An optical module's housing is closed from below by this piece, which also carries the circuit board and stops the release slider. Sizes are in mm from the nose's rear (y, inward), centre line (x) and body underside (z): the upper half seats at z 2.75 with 3.3 spigots, tapped M1.6, down to z 2.0 at x ±5.5, y -6.7 and x ±6.1, y 39; the board, 13 wide from y -4.2 and 16.4 wide from y 40.7 to its edge at y 56.8, lies at z 2.0, pressed down by pads, the hardest on a 12 square chip at y 23; and 0.8 conductive cords, 40.5 long, seal the seam at x ±7.05. Slider arms with outer faces at x ±8.2 carry lugs from y -19 to -8.8, down to z 1.2, which move 1.6 forward and then push with 25 N each; cage flaps pull at y 18.6; 100,000 are needed a year, in a body 18.35 wide behind y 0. The nose holds an MPO receptacle centred at z 4.4, whose flange, 12.4 wide and 9.6 high, lies from y -22.8 to -21.5; its ferrule and pin keeper end at y -14, before the upper half's bulkhead. The slider's pull tab has cheeks beside this port, from x ±7.5 outward and back to y -27.

Behind the nose, the wall outside each slider arm has only 9.175 - 8.35 = 0.83 mm of room, and draft thins it to about 0.65 mm at the top. Zinc die-casting fills that. Nickel over copper makes the seam conduct.

The walls rise past the seam outside the arms and close their channels. Below each arm a notch 11.8 mm long takes the 10.2 mm lug, which leaves exactly the 1.6 mm of stroke. The notch's ends are the stops.

Ledges at z 2.0 carry about 0.5 mm of each board edge. Under the big chip they widen to about 1.65 mm, where the pad presses hardest. Sockets of 3.5 mm take the spigots with room for plating, and the screw heads sit in countersinks below. The cord grooves are 0.6 mm deep, which squeezes the cords by a quarter. Short pins under the nose add cooling surface. Each side has a window of 4.0 x 2.6 mm.

CAD program (CadQuery, mm):

```python
"""Bottom shell."""

import math
import cadquery as cq

WIDTH = 18.35
TIP = 58.3
HALF = WIDTH / 2
STOP = 48.2  # the face that meets the cage's stop tab
SHOULDER = STOP - 29.6  # QSFP-DD latch shoulders; the cage's flaps end 0.3 before them
POCKET_FRONT, POCKET_Z, POCKET_DEPTH, POCKET_RUNOUT = 12.8, (1.1, 7.0), 1.1, 22.0
SHOULDER_X = HALF - 0.35  # the cams at the ends of the slider's arms lift the flaps past this edge
REAR, LIP_END, LIP_WIDTH = 43.5, 49.4, 14.4
EDGE = 0.25
DRAFT = 2
NOSE, FRONT, NOSE_TOP, NOSE_BOTTOM, NOSE_HALF, PORT_HALF = -26.7, -33.4, 10.3, -1.5, 9.35, 7.35
PIN_COUNT = (7, 10)
UNDER_FRONT, UNDER_Z, UNDER_PIN, UNDER_PITCH, UNDER_ROWS = -13.4, -0.6, 1.1, (2.9, 2.7), 5
WINDOW, WINDOW_R, WINDOW_RIM, WINDOW_AT = (4.0, 2.6), 0.5, 0.15, (-16.9, 4.6)
SPLIT = 2.75
SEAM = [(NOSE, 6.7), (-24.6, 6.7), (-22.8, 7.8), (-9.2, 7.8), (-8.3, 7.3), (POCKET_FRONT - 0.1, 7.3)]
FLOOR = 0.7
ROOM_R = 0.55
FIT = 0.05
NECK_FRONT = -21.0
NECK_HALF = 4.8
RIB = 1.1
LEDGE_HALF = 6.0
BED_HALF = 4.85
WIDE_FRONT = 40.0
WIDE_HALF = 8.35
SCREW_D = 1.6
SCREW_HEAD = 3.0
SCREW_RIM = 0.3
SCREW_Z = 0.2
NOSE_SCREW, REAR_SCREW, BOSS, BOSS_FOOT = (5.5, UNDER_FRONT / 2), (6.1, 39.0), 3.3, 4.2
SCREWS = [(side * x, y) for x, y in (NOSE_SCREW, REAR_SCREW) for side in (-1, 1)]
SOCKET = BOSS + 0.2  # room for the plating, and for the scatter of both castings
PLAY = 0.15
STROKE = 1.6
ARM_X = 8.2
KEEL_Y = (-19.0, -8.8)
KEEL_Z = 1.2
AXIS, MOUTH, FUNNEL = 4.4, (13.1, 8.0), 0.5
MATING_Y = -23.0
FLANGE, FLANGE_Y = (12.4, 9.6), (MATING_Y + 0.2, MATING_Y + 1.5)  # 0.5 beyond the nose of a latched plug
MT_LENGTH = 8.0
KEEPER = 1.0
BULKHEAD = MATING_Y + MT_LENGTH + KEEPER + FIT  # the upper half's bulkhead backs the ferrule here; this piece's meets it at the seam, below the ferrule
CARD_Z = 2.0
BOARD_FRONT = -4.2
BOARD_HALF = 6.5
DSP, DSP_AT = (12, 12, 2.0), (0, 23.0)
GASKET_FITTED = 0.6
GASKET_X = 7.05
GASKET_GROOVE = 1.0
GASKET_LENGTH = 40.5


def room(steps, levels, reach):
    """The hollow of a shell, port included: behind the port as wide as the (half width, y to) steps and as deep as the (y, z) levels, and drafted away from the seam."""
    steps = [(MOUTH[0] / 2, NECK_FRONT), (NECK_HALF, NOSE_SCREW[1]), *steps, (WIDE_HALF, REAR + 2)]
    starts = [FRONT - 2] + [y for _, y in steps]
    right = [(x, y) for (x, end), start in zip(steps, starts) for y in (start, end)]
    left = [(-x, y) for x, y in reversed(right)]
    plan = cq.Sketch().polygon([*right, *left, right[0]]).vertices().fillet(ROOM_R)
    profile = (
        cq.Workplane("YZ")
        .polyline([(FRONT - 1, SPLIT - reach), *port_levels(math.copysign(1, reach)), *levels, (REAR + 1, SPLIT - reach)])
        .close()
        .extrude(HALF, both=True)
    )
    hollow = (
        cq.Workplane(origin=(0, 0, SPLIT))
        .placeSketch(plan)
        .extrude(reach, taper=DRAFT)
        .intersect(profile)
    )
    return (
        hollow.faces("|Z")
        .filter(lambda f: f.Area() > 50 and (f.Center().z - SPLIT) / reach > 0.3)
        .edges()
        .filter(lambda e: e.Center().y > BULKHEAD + RIB / 2 or e.Center().y < FLANGE_Y[0] and abs(e.Center().x) > 1)
        .fillet(0.3)
    )


def port_levels(way):
    """Roof (1) or floor (-1) of the port, with its funnel, the groove for the receptacle's flange, and the bulkhead; both have lead-ins."""
    mouth, groove, seam, lead = AXIS + way * MOUTH[1] / 2, AXIS + way * (FLANGE[1] / 2 + PLAY), SPLIT - way * 0.1, 0.25
    front, rear = FLANGE_Y[0], FLANGE_Y[1] + FIT
    return [(FRONT - 1, mouth + way * FUNNEL), (FRONT, mouth + way * FUNNEL), (FRONT + 2 * FUNNEL, mouth),
            (front - lead, mouth), (front, mouth + way * lead), (front, groove), (rear, groove), (rear, mouth + way * lead), (rear + lead, mouth),
            (BULKHEAD, mouth), (BULKHEAD, SPLIT + way * 0.4), (BULKHEAD + lead, seam), (BULKHEAD + RIB - 0.15, seam)]


def side_reliefs():
    """What both shells lose at their sides: room for the tab's cheeks, the step behind the nose, and the pockets for the cage's flaps."""
    cheek = (
        cq.Workplane(origin=(PORT_HALF, FRONT - 1, 0))
        .box(3, NOSE - FRONT + 1, 2 * NOSE_TOP, centered=(False, False, True))
        .edges("|Z")
        .fillet(ROOM_R)
    )
    step = cq.Workplane(origin=(HALF, 0, 0)).box(1, TIP, 2 * NOSE_TOP, centered=(False, False, True))
    pocket = (
        cq.Workplane(origin=(0, 0, POCKET_Z[0]))
        .polyline([(HALF + 1, POCKET_FRONT), (HALF - 0.3, POCKET_FRONT), (HALF - POCKET_DEPTH, SHOULDER),
                   (SHOULDER_X, SHOULDER), (HALF, POCKET_RUNOUT), (HALF + 1, POCKET_RUNOUT)])
        .close()
        .extrude(POCKET_Z[1] - POCKET_Z[0])
    )
    return step.union(pocket).union(cheek).mirror("YZ", union=True)


def side_edges(shell, levels):
    """The long edges of a shell's sides at these heights."""
    return shell.edges("|Y").filter(lambda e: abs(e.Center().x) > PORT_HALF + 1 and round(e.Center().z, 2) in levels)


shell = (
    cq.Workplane("YZ")
    .polyline([(FRONT + 0.15, SPLIT), (NOSE, SPLIT), *SEAM, (POCKET_FRONT, SPLIT), (REAR - 0.1, SPLIT), (REAR, 0), (0, 0), (0, UNDER_Z),
               (UNDER_FRONT, UNDER_Z), (UNDER_FRONT - 0.1, NOSE_BOTTOM), (FRONT, NOSE_BOTTOM), (FRONT, NOSE_BOTTOM + 1)])
    .close()
    .extrude(NOSE_HALF, both=True)
    .edges(cq.selectors.NearestToPointSelector((0, *SEAM[-1])))
    .fillet(EDGE)
    .cut(side_reliefs())
)
shell = side_edges(shell, (NOSE_BOTTOM, 0)).fillet(EDGE)

# Lip under the card
lip = (
    cq.Workplane(origin=(0, REAR, 0))
    .box(LIP_WIDTH, 2 * (LIP_END - REAR), FLOOR, centered=(True, True, False))
    .edges("|Z")
    .fillet(0.5)
)
shell = shell.union(lip)

# Between the tall walls, and inside
shell = shell.cut(cq.Workplane(origin=(0, 0, SPLIT)).rect(2 * (ARM_X + PLAY), 4 * TIP).extrude(6, taper=-DRAFT))
bed = DSP[1] / 2 - 0.5  # the ledges widen to carry the board under the processor
shell = shell.cut(
    room([(LEDGE_HALF, DSP_AT[1] - bed), (BED_HALF, DSP_AT[1] + bed), (LEDGE_HALF, WIDE_FRONT)],
         [(BULKHEAD + RIB, FLOOR), (REAR - RIB - 0.2, FLOOR), (REAR - RIB - 0.1, CARD_Z), (REAR + 1, CARD_Z)], -3.6)
)
for x, y in SCREWS:
    shell = shell.union(cq.Workplane(obj=cq.Solid.makeCone(BOSS_FOOT / 2 + 0.1, BOSS_FOOT / 2, CARD_Z, cq.Vector(x, y, 0))))

# Ledges for the board, which the thermal pads press down, sockets for the spigots, and grooves for the gaskets
ledges = cq.Workplane(origin=(0, NOSE_SCREW[1], CARD_Z)).box(
    2 * BOARD_HALF + 4 * FIT, REAR - NOSE_SCREW[1], SPLIT - CARD_Z, centered=(True, False, False)
)
sockets = cq.Workplane(origin=(0, 0, CARD_Z)).pushPoints(SCREWS).circle(SOCKET / 2).extrude(SPLIT - CARD_Z)
grooves = cq.Workplane(origin=(0, BOARD_FRONT + GASKET_LENGTH / 2, SPLIT - GASKET_FITTED)).box(
    2 * GASKET_X + GASKET_GROOVE, GASKET_LENGTH + 2 * PLAY, GASKET_FITTED, centered=(True, True, False)
)
shell = shell.cut(ledges).cut(sockets).cut(grooves)

# The ends of these two notches stop the slider
notch = cq.Workplane(origin=(ARM_X + PLAY - 1.5, KEEL_Y[0] - STROKE, KEEL_Z - 0.2)).box(
    1.5, KEEL_Y[1] - KEEL_Y[0] + STROKE, SPLIT - KEEL_Z + 0.2, centered=False
)
shell = shell.cut(notch).cut(notch.mirror("YZ"))

window = cq.Workplane(origin=(0, *WINDOW_AT)).box(2 * NOSE_HALF, *WINDOW).edges("|X").fillet(WINDOW_R)
shell = (
    shell.cut(window)
    .edges()
    .filter(
        lambda e: abs(e.Center().x) > HALF
        and abs(e.Center().y - WINDOW_AT[0]) < WINDOW[0]
        and abs(e.Center().z - WINDOW_AT[1]) < WINDOW[1]
    )
    .fillet(WINDOW_RIM)
)

under_pins = [
    ((i - (PIN_COUNT[0] - 1) / 2) * UNDER_PITCH[0], (j - (UNDER_ROWS - 1) / 2) * UNDER_PITCH[1])
    for i in range(PIN_COUNT[0])
    for j in range(UNDER_ROWS)
]
cooling_pins = (
    cq.Workplane(origin=(0, UNDER_FRONT / 2, UNDER_Z))
    .pushPoints([(x, y) for x, y in under_pins if math.hypot(abs(x) - NOSE_SCREW[0], y) > 1])
    .rect(UNDER_PIN, UNDER_PIN)
    .extrude(NOSE_BOTTOM - UNDER_Z, taper=6)
    .edges("not >Z")
    .fillet(0.2)
)
shell = shell.union(cooling_pins)

# Screw seats
seat_z = SCREW_Z + SCREW_RIM
hole_r = SCREW_D / 2 + 0.1
seat = (
    cq.Workplane("XZ")
    .polyline([(0, UNDER_Z), (SCREW_HEAD / 2 + 0.2, UNDER_Z), (SCREW_HEAD / 2 + 0.1, seat_z), (SCREW_HEAD / 2, seat_z),
               (hole_r, seat_z + SCREW_HEAD / 2 - hole_r), (hole_r, seat_z + SPLIT), (0, seat_z + SPLIT)])
    .close()
    .revolve(360, (0, 0, 0), (0, 1, 0))
)
for x, y in SCREWS:
    shell = shell.cut(seat.translate((x, y, 0)))

result = shell
```
